- Joins a servo motor to the elbow reducer of a robot arm, centres one on the other and keeps the grease in.
- Datum: rear face of the reducer's flange.
- Reducer: flange Ø238 with twelve M8 clearance holes on Ø220. Its spigot Ø180 stands 10 mm high and carries its own O-ring.
- M8 x 60 screws, drawn to about 25 kN each, clamp plate and 22 mm flange to the forearm and need 23 mm of thread there.
- Motor: face exactly 40 mm from the datum, flange 130 mm square, pilot Ø110 x 6, four M8 on Ø145; no seal of its own at the flange.
- Grease must be filled and vented from the motor's side with the motor on.
- Motor 16.8 kg, 40 N m at peak. Quantity: 200 a year.

Input gear and reducer must share one axis, so the two centring bores, 180 and 110 mm, are turned in one chucking.

The reducer's screws clamp through the rim. Under an M8 head 25 kN presses on about 69 mm², some 360 MPa, which would dent aluminium. Hence C45. The rim is 15 mm thick: 60 - 15 - 22 leaves the 23 mm of thread.

From there a hub of 186 mm rises to the motor's face at 40 mm. It is small enough to leave the ring of screw heads free. The 180 mm bore is 12 mm deep for a 10 mm spigot, so grease can spread through the 2 mm gap.

Two M8 ports open into that gap from the hub's face, 78 mm from the axis and just outside the motor's flange. A groove round the pilot takes a 2 mm O-ring under the motor.

CAD program (FreeCAD, mm):

```python
"""J3 motor plate. z = 0 is the reducer's output face; the datum, the rear face of its flange, lies at z = 71, and the motor's face at z = 111."""

import math
import FreeCAD as App
import Part
from FreeCAD import Vector


def polar(length, angle, start=(0, 0)):
    return (start[0] + length * math.cos(math.radians(angle)), start[1] + length * math.sin(math.radians(angle)))


def ring(diameter, count, first=0):
    return [polar(diameter / 2, first + 360 * k / count) for k in range(count)]


LEAD_IN = 0.8
CLEAR = {3: 3.4, 4: 4.5, 5: 5.5, 6: 6.6, 8: 9, 10: 11, 12: 13.5}
TAP_DEPTH = {4: 10, 5: 11, 6: 15, 8: 18, 10: 22, 12: 20}
PORT = 8
MOTOR_130 = dict(flange=130, pilot=110, screw=8, holes=ring(145, 4, 45), seal=(116, 2))
J3_REDUCER = dict(flange=(238, 71), spigot=(180, 81), screw=8, holes=ring(220, 12, 15), motor=MOTOR_130, motor_at=111)
J3_PLATE_RIM = 15
J3_PLATE_HUB = 186
FACE_GROOVES = {1.5: (1.15, 2), 2: (1.5, 3)}


def chamfered(corners):
    """Points of a turned profile from corners (r, z) or (r, z, chamfer)."""
    points = []
    for k, corner in enumerate(corners):
        here = Vector(corner[0], 0, corner[1])
        if len(corner) > 2:
            for j in (k - 1, k + 1):
                r, z = corners[j % len(corners)][:2]
                way = (Vector(r, 0, z) - here).normalize()
                points.append(here + way * corner[2])
        else:
            points.append(here)
    return points


def section(corners):
    """The half section of a turned piece, to revolve about z."""
    points = chamfered(corners)
    return Part.Face(Part.makePolygon(points + points[:1]))


def holes(points, diameter, start, end):
    """Round holes between two depths along z."""
    return [Part.makeCylinder(diameter / 2, abs(end - start), Vector(x, y, min(start, end))) for x, y in points]


def taps(points, thread, face):
    """Tapped holes in a face that looks up."""
    return holes(points, thread, face + 1, face - TAP_DEPTH[thread])


def motor_groove(motor, face):
    """The groove of the O-ring under a motor's flange"""
    bore, cord = motor["seal"]
    deep, wide = FACE_GROOVES[cord]
    base = Vector(0, 0, face - deep)
    outside = Part.makeCylinder((bore + cord + wide) / 2, deep + 1, base)
    inside = Part.makeCylinder((bore + cord - wide) / 2, deep + 1, base)
    return outside.cut(inside)


def plate_profile(reducer, rim, hub):
    """A motor plate: it closes the reducer's case and centres the motor"""
    (outer, low), (spigot, deep), top, pilot = reducer["flange"], reducer["spigot"], reducer["motor_at"], reducer["motor"]["pilot"]
    return [(spigot / 2, low, LEAD_IN), (outer / 2, low, 1), (outer / 2, low + rim, 1), (hub / 2, low + rim),
            (hub / 2, top, 2), (pilot / 2, top, LEAD_IN), (pilot / 2, deep + 2, 1), (spigot / 2, deep + 2)]


J3_PLATE_PROFILE = plate_profile(J3_REDUCER, J3_PLATE_RIM, J3_PLATE_HUB)


def grease_holes(reducer):
    """Fill and vent holes in a motor plate, beside the motor's flange."""
    return ring(reducer["motor"]["flange"] + 26, 2, 90)


reducer = J3_REDUCER
profile = J3_PLATE_PROFILE

motor, top = reducer["motor"], reducer["motor_at"]
plate = section(profile).revolve(Vector(0, 0, 0), Vector(0, 0, 1), 360)
cutters = holes(reducer["holes"], CLEAR[reducer["screw"]], 0, top)
cutters += taps(motor["holes"], motor["screw"], top)
cutters.append(motor_groove(motor, top))
cutters += holes(grease_holes(reducer), PORT, reducer["spigot"][1], top)

result = plate.cut(cutters)
Part.show(result)
```
